- When a cable is plugged in, its spring pushes a ferrule backward with up to 11.8 N. This part passes the push into a housing wall, without slack.
- Datum: housing floor z = 0; back of a thin steel keeper on the ferrule x = 0; ferrule axis y = 0, z = 4.4 (mm).
- Ferrule flange and keeper: 7 wide, 3 high. The keeper must not rise off its pins.
- Passing backward through the middle: a fibre boot 3 x 1.2, and pin ends of 0.7 at y ±2.3 that stand out by 0.5.
- Wall: x 1.47 at the floor, leaning back by 2° as it rises to z 7.3. Its foot has a 0.35 radius.
- Room 10.2 wide, ceiling z 8.9.
- It goes in from above, over fibres already in place, before the cover that forms the ceiling.
- 0 to 70 °C; 100,000 a year.

The fibres are in the way, so the clip is a fork that drops over them. Its slot is 5.6 wide and clears the pin ends, which span 5.3. The legs overlap the keeper by 0.7 on each side: 11.8 N over at least 4.2 mm² is under 3 MPa.

It must not give, so it is solid glass-filled PBT, injection-moulded, rather than a spring. The body is 1.4 thick at the floor and thickens upward at 2°, matching the wall. Two upright ridges with a 60° point, 0.17 proud and 1.5 high, make it 1.57 in a gap of 1.47. They stand level with the ferrule axis at y ±3.15, behind the middle of the legs' overlap with the keeper, so that the push goes straight through. They crush by 0.10 and take out the slack: 2 x 0.115 x 1.5 = 0.35 mm² at about 130 MPa takes 45 N, all of it on the ferrule. In a gap 0.07 wider they still crush by 0.03 under 13.5 N, more than the cable's 11.8 N; in one 0.07 narrower they are crushed flat under 77 N, which is 18 MPa on the keeper. Flat ribs, 0.5 wide and 0.1 proud, would be too broad: over the 3 of height that the keeper backs, 2 x 0.5 x 3 = 3 mm² would take 390 N. And their crush of 0.03 is less than the cast and moulded parts vary.

The lower end is bevelled over 1.7 of height, to find the gap and to clear the radius at the wall's foot. A lip reaches 0.7 forward just above the keeper and keeps it on its pins.

The model, in CadQuery:

```python
"""Backing clip. Origin on the housing floor, at the middle of the keeper's back.

x runs across, y up and z backward: the brief's y, z and x.
PORT_Z and NOSE_FLOOR are heights in the whole product, where this floor lies at 2.6.
"""

from math import radians, tan
import cadquery as cq

DRAFT = 2
PORT_Z = 7
MT_FLANGE = (2, 7, 3)
MT_BOOT = (1.2, 3, 1.2)
CLIP, CLIP_SLOT, CLIP_LEAD, CLIP_RIDGE = (1.4, 8.6, 8.8), 5.6, (1.5, 0.5), (1.5, 0.17)  # a rigid wedge with two crush ridges
NOSE_FLOOR = 2.6


t, w, h = CLIP
lean = tan(radians(DRAFT))  # its back follows the draft of the housing wall
clip = (
    cq.Workplane("YZ")
    .polyline([(0, 0), (0, t), (h, t + h * lean), (h, 0)])
    .close()
    .extrude(w / 2, both=True)
)

# Pointed ridges behind the legs' overlap with the keeper, leaning with the back
length, proud = CLIP_RIDGE
half = 2 * proud * tan(radians(30))  # the point of 60 degrees widens on into the body
for s in (-1, 1):
    ridge = (
        cq.Workplane("XZ", origin=(s * (MT_FLANGE[1] + CLIP_SLOT) / 4, PORT_Z - NOSE_FLOOR, t))
        .polyline([(-half, -proud), (0, proud), (half, -proud)])
        .close()
        .extrude(length / 2, both=True)
        .rotate((0, 0, t), (1, 0, t), DRAFT)
    )
    clip = clip.union(ridge)

slot = cq.Workplane("XY").box(
    CLIP_SLOT, PORT_Z - NOSE_FLOOR + MT_BOOT[2] / 2 + 0.1, 2 * t, centered=(True, False, False)
)
fork = (
    cq.Workplane("XY")
    .box(w, h, 2 * t, centered=(True, False, False))
    .cut(slot)
    .edges("|Z")
    .fillet(0.5)
)
clip = clip.intersect(fork)

lead = (
    cq.Workplane("YZ")
    .polyline([(0, t + CLIP_LEAD[1]), (0, t - CLIP_LEAD[1]), (2 * CLIP_LEAD[0], t + CLIP_LEAD[1])])
    .close()
    .extrude(w, both=True)
)
clip = clip.cut(lead)

# A lip over the pin keeper
lip_start, lip_end = PORT_Z - NOSE_FLOOR + MT_FLANGE[2] / 2 + 0.05, h - 1
lip = (
    cq.Workplane("XY")
    .box(MT_FLANGE[1], lip_end - lip_start, 0.7, centered=(True, False, False))
    .edges("|Z")
    .fillet(0.4)
    .translate((0, lip_start, -0.7))
)
clip = clip.union(lip)

result = clip
```
